Each of the two stems in a small vacuum valve needs a bearing, and the same part should fit both. It sits on the air side and runs at 0 to 80 °C.

The stem is 11.9 mm and makes quarter turns. The body is split along the stem's axis, and its two halves form a 14 mm round channel. Centred 31 mm from the pipe's axis, each half also has a keyway 6 mm wide along the stem, 21 long and 8.2 deep. The bearing must line up the halves within 0.05 mm in both directions, as nothing else does.

The seal fills the channel out to 24.3 mm from the pipe's axis. At the upper stem the body ends at 37.5, and the handle's steel hub must turn on the bearing, not on the body. The lower stem has only 5.3 mm of full diameter inside its bearing. Allow 250 N sideways. We use 3,000 a year.

Acetal runs on steel without seizing and stands 80 °C. The part is round throughout, so it is turned, bored and parted from rod in one holding.

The outside is 13.95 mm and the collar 5.95 mm wide. Each has 0.05 mm of play in the body, one across the stem and the other along it, and together they register the halves. The collar is 16 mm across, so it clears the keyway's bottom by 0.2 mm.

A length of 13.4 mm, centred on the collar, runs from the seal at 24.3 mm to 37.7 mm. That stands 0.2 mm above the body, so the hub rubs on plastic.

The 12 mm bore leaves 0.1 mm of running play and a wall just under 1 mm. At the short lower stem the pressure is 250 / (5.3 x 11.9) = 4 MPa, which acetal carries easily.

The part in CadQuery (millimetres):

```python
"""Bush. Round its middle."""

import cadquery as cq

CHANNEL_D = 14  # holds a bush at each stem
KEYWAY_W = 6
BUSH_D, BUSH_BORE, BUSH_L = CHANNEL_D - 0.05, 12, 13.4
BUSH_COLLAR_D, BUSH_COLLAR_W = 16, KEYWAY_W - 0.05

bush = (
    cq.Workplane("XY")
    .cylinder(BUSH_L, BUSH_D / 2)
    .cylinder(BUSH_COLLAR_W, BUSH_COLLAR_D / 2)
    .faces(">Z")
    .workplane()
    .hole(BUSH_BORE)
)

result = bush
```
